This part closes the front of a 28 mm motor, carries its front bearing and bolts it to the machine. Sizes are from the axis and the stator's front face, forwards.

- Stator: 28 mm square, bore 16 mm H6. The cap must centre on that bore within hundredths.
- Rotor: starts 1.75 mm inside the stator and may move 0.5 mm forward.
- Bearing 13 × 4 mm, from 0.55 to 4.55 mm, free to slide; ahead of it a 12.7 mm wave spring, 1.1 mm high.
- Coil bobbin: octagonal ring, 17.7 to 24.5 mm across flats, 4.2 mm high.
- Mounting face at 6.55 mm: NEMA 11, pilot 22 (0/-0.05) × 2 mm, M2.5 threads on a 23 mm square. Two tie screws enter the same threads from behind, 3.15 mm deep.
- 5 mm shaft passes through.
- Loads: 43 N across the bearing, 25 N from the spring.
- 2,000 a year, plus 20,000 for plain motors.

The cap needs a ring-shaped room for the coils and a few accurate seats. At 22,000 a year a die pays, so it is cast in A380 with 0.3 mm of stock, and only faces, seats and holes are machined.

- A 15.99 mm spigot, 1 mm high, enters the stator's bore. It is cut in one set-up with the 13 mm bearing pocket, so the rotor runs true. It ends 0.75 mm short of the rotor, more than the 0.5 mm of travel.
- The pocket's floor lies 5.65 mm deep, which leaves the spring its 1.1 mm. Behind it, 2.9 mm of metal carries the thrust.
- The coil room is 4.8 mm deep and drafted 3 degrees. About 1.2 mm of wall stays at the middle of each side.
- The pilot is cut to 21.98 mm, within its limits, and the shaft hole is 6.5 mm.
- Four through threads take the machine's screws, and two of them also take the tie screws from behind. These leave 3.4 mm of thread at the front, less the tolerances of stack and screw, so the machine's screws may reach in 2.5 mm at most; longer ones would strike the tie screws and not clamp the motor.

CAD program (build123d, mm):

```python
"""Front cap. z = 0 lies on the stator and +z points forwards.

A size whose name ends in _AT is a distance behind the mounting face.
"""

import math
from build123d import *

FRAME, CORNER = 28, 1.2
HALF = FRAME / 2
BOLT = 11.5  # NEMA 11: four M2.5 on a 23 mm square
TIE_CORNERS = [(BOLT, BOLT), (-BOLT, -BOLT)]
COVER_CORNERS = [(-BOLT, BOLT), (BOLT, -BOLT)]
SHEET, STATOR_SHEETS = 0.35, 107
STACK = SHEET * STATOR_SHEETS  # every stack is counted off to its height, within half a sheet
REAR_CAP_AT = 44
STATOR_AT = REAR_CAP_AT - STACK
POLES = 8
POLE_STEP = 360 / POLES
BEARING_D = 13
FRONT_BEARING_AT = 2
WAVE_H = 1.1
STOCK, OUTER_DRAFT, INNER_DRAFT, CAST_R, CAP_BLEND = 0.3, 1.5, 3, 0.5, 1
PILOT_D, PILOT_H, SHAFT_HOLE = 21.98, 2, 6.5  # NEMA 11 pilot, 22 -0.05
SPIGOT_D, SPIGOT_H, LEAD_IN = 15.99, 1, 0.3  # centres each cap in the stator's bore
RECESS_FLAT = 12.8
FRONT_RECESS = 4.8
FRONT_FLOOR_AT = FRONT_BEARING_AT - WAVE_H
ON_FLOOR = (Align.CENTER, Align.CENTER, Align.MIN)


def turned(corners, angle):
    c, s = math.cos(math.radians(angle)), math.sin(math.radians(angle))
    return [(x * c - y * s, x * s + y * c, r) for x, y, r in corners]


def all_round(corners, count):
    return [p for k in range(count) for p in turned(corners, 360 * k / count)]


def octagon(flat, r=0):
    return all_round([(flat, flat * math.tan(math.radians(POLE_STEP / 2)), r)], POLES)


def body_outline(r=0):
    return all_round([(HALF, HALF - CORNER, r), (HALF - CORNER, HALF, r)], 4)


def shape(corners, z=0):
    """The face inside an outline, at a height."""
    points = [Vector(x, y, z) for x, y, _ in corners]
    arcs = []
    for before, here, after, (_, _, r) in zip(points[-1:] + points, points, points[1:] + points[:1], corners):
        a, b = (before - here).normalized(), (after - here).normalized()
        half = math.acos(a.dot(b)) / 2
        arcs.append((here + a * r / math.tan(half), here + (a + b).normalized() * (r / math.sin(half) - r), here + b * r / math.tan(half), r))
    edges = []
    for (start, middle, end, r), following in zip(arcs, arcs[1:] + arcs[:1]):
        if r:
            edges.append(Edge.make_three_point_arc(start, middle, end))
        if (following[0] - end).length > 1e-6:
            edges.append(Edge.make_line(end, following[0]))
    face = Face(Wire(edges))
    return face if face.normal_at().Z > 0 else -face


def slope(degrees):
    return math.tan(math.radians(degrees))


def spin(profile, mode=Mode.ADD):
    """Revolves a profile of (radius, z) about Z."""
    face = Face(Wire.make_polygon([(r, 0, z) for r, z in profile]))
    return revolve(face, Axis.Z, mode=mode)


def circles(part, d, z):
    """The round edges of one diameter at one height."""
    return part.edges().filter_by(GeomType.CIRCLE).filter_by(lambda e: abs(2 * e.radius - d) < 1e-3 and abs(e.arc_center.Z - z) < 1e-3)


def coil_recess(floor):
    """The ring of die steel that forms the room for the coil ends."""
    deep = floor + STOCK
    boss = SPIGOT_D / 2 + STOCK - 0.05
    with BuildPart() as recess:
        loft([shape(octagon(RECESS_FLAT - d * slope(INNER_DRAFT), 2), d - STOCK) for d in (0, deep)], ruled=True)
        spin([(0, -STOCK), (boss, -STOCK), (boss + deep * slope(INNER_DRAFT), floor), (0, floor)], Mode.SUBTRACT)
        fillet(recess.edges().group_by(Axis.Z)[-1], CAST_R)
    return recess.part


def spigot_stock():
    """The bearing boss where it stands out past the cap's face, as cast."""
    boss = SPIGOT_D / 2 + STOCK - 0.05
    return [(0, -STOCK), (boss, -STOCK), (boss - SPIGOT_H * slope(INNER_DRAFT), -SPIGOT_H - STOCK), (0, -SPIGOT_H - STOCK)]


def cored_pocket(floor):
    """The bearing pocket as cast, from its mouth to its floor."""
    mouth = BEARING_D / 2 - STOCK + 0.05
    return [(0, -SPIGOT_H - STOCK), (mouth, -SPIGOT_H - STOCK), (mouth - (floor + SPIGOT_H) * slope(INNER_DRAFT), floor - STOCK)]


def stator_side_cuts(floor):
    """What is machined on a cap's inner side: face, spigot and bearing pocket, with their lead-ins."""
    r, seat, far, top = SPIGOT_D / 2, BEARING_D / 2, FRAME, -SPIGOT_H
    return [(0, -3), (far, -3), (far, 0), (r, 0), (r, top + LEAD_IN), (r - LEAD_IN, top), (seat + LEAD_IN, top), (seat, top + LEAD_IN), (seat, floor), (0, floor)]


def front_cap_casting():
    floor, face = STATOR_AT - FRONT_FLOOR_AT, STATOR_AT + STOCK
    pilot, hole, lean = PILOT_D / 2 + STOCK, SHAFT_HOLE / 2 - STOCK, slope(INNER_DRAFT)
    recess = coil_recess(FRONT_RECESS)
    with BuildPart() as casting:
        extrude(shape(body_outline(CAP_BLEND), -STOCK), amount=face + STOCK, taper=OUTER_DRAFT)
        spin([(0, face), (pilot + PILOT_H * lean, face), (pilot, face + PILOT_H), (0, face + PILOT_H)])
        fillet(circles(casting, 2 * (pilot + PILOT_H * lean), face), CAST_R)
        spin(spigot_stock())
        add(recess, mode=Mode.SUBTRACT)
        spin([*cored_pocket(floor), (hole, floor - STOCK), (hole - 3 * lean, face + PILOT_H), (0, face + PILOT_H)], Mode.SUBTRACT)
        fillet(circles(casting, 2 * cored_pocket(floor)[-1][0], floor - STOCK), CAST_R)
    return casting.part


casting, pilot, top = front_cap_casting(), PILOT_D / 2, STATOR_AT + PILOT_H
with BuildPart() as cap:
    add(casting)
    spin(stator_side_cuts(STATOR_AT - FRONT_FLOOR_AT), Mode.SUBTRACT)
    Cylinder(SHAFT_HOLE / 2, top + STOCK, align=ON_FLOOR, mode=Mode.SUBTRACT)
    spin([(0, top), (pilot - LEAD_IN, top), (pilot, top - LEAD_IN), (pilot, STATOR_AT), (FRAME, STATOR_AT), (FRAME, top + 1), (0, top + 1)], Mode.SUBTRACT)
    with Locations(*TIE_CORNERS, *COVER_CORNERS):
        Cylinder(2.5 / 2, STATOR_AT, align=ON_FLOOR, mode=Mode.SUBTRACT)  # M2.5 through: tie screws from behind, the customer's from the front

result = cap.part
```
